Small undriven wheels carry the front of a toy robot's two feet on hard floors, two on each axle, 400,000 a year. The 2 mm steel axle lies 6 mm above the floor, turns with its wheels and is knurled where they sit. Along it, from the foot's middle plane, the gearbox's bearing face stands at 12.15 mm, and the edge of the floor opening that the wheel passes through at 12.1 mm. The gearbox's front wall leans in with its draft, and is 6.6 mm ahead of the axle beside the wheel. A wheel carries 1 N at most and turns at about 230 rpm. When the robot turns on the spot, its front wheels are dragged sideways.

Sideways dragging rules out a rubber tread, which would grip and fight the turn. A bare acetal wheel slides, and at 1 N it needs no more.

The axle's height sets the diameter at 12 mm, which leaves 0.6 mm to the front wall. The wheel is 4 mm wide with eased edges. It is cored from one side to a 1.5 mm web, a rim of about 1.3 mm and a hub wall of 1.2 mm, so the sections cool alike and the tread stays round.

The bore is 1.94 mm, a press fit on the axle's knurls. With the closed face at 12 mm, 0.15 mm remains to the bearing face, but only 0.1 mm to the edge of the floor opening, so a wheel pushed outward rubs on that edge first. Before the gearbox is made, its opening must go out to 12.3 mm, except at the bearing's boss, whose lower part it would cut away, so that the whole bearing face takes the push. The gate sits on the wheel's closed face, in a pocket 0.5 mm deep, so its stub can't rub on the gearbox.

The part in FreeCAD (millimetres):

```python
"""Idler wheel. Its axis is z. The open face, at z = 0, lies 8 mm from the foot's middle plane, and the closed face looks outward."""

import math
import FreeCAD as App
import Part
from FreeCAD import Vector

WALL = 1.5
IDLER_D = 12
IDLER_WIDE = 4
PIN_D = 2
GATE_POCKET = (3.4, 2, 0.5)  # in a wheel's face, for the gate's vestige: its distance from the axis, diameter and depth


def lean(degrees):
    return math.tan(math.radians(degrees))


def turned(profile):
    """A profile of corners (radius, height), revolved about z."""
    points = [Vector(radius, 0, height) for radius, height in profile]
    section = Part.Face(Part.makePolygon(points + points[:1]))
    return section.revolve(Vector(0, 0, 0), Vector(0, 0, 1), 360)


def gate_pocket(face):
    """It sinks a pin gate's vestige below a wheel's running face."""
    radius, d, deep = GATE_POCKET
    return Part.makeCone(d / 2, d / 2 + deep * lean(15), deep, Vector(radius, 0, face - deep))


r, bore = IDLER_D / 2, (PIN_D - 0.06) / 2
wheel = turned([(bore, 0), (2.2, 0), (2.3, IDLER_WIDE - WALL), (r - 1.4, IDLER_WIDE - WALL), (r - 1.3, 0), (r - 0.3, 0), (r, 0.5),
                (r, IDLER_WIDE - 0.5), (r - 0.3, IDLER_WIDE), (bore, IDLER_WIDE)])
wheel = wheel.cut(gate_pocket(IDLER_WIDE))

result = wheel
Part.show(result)
```
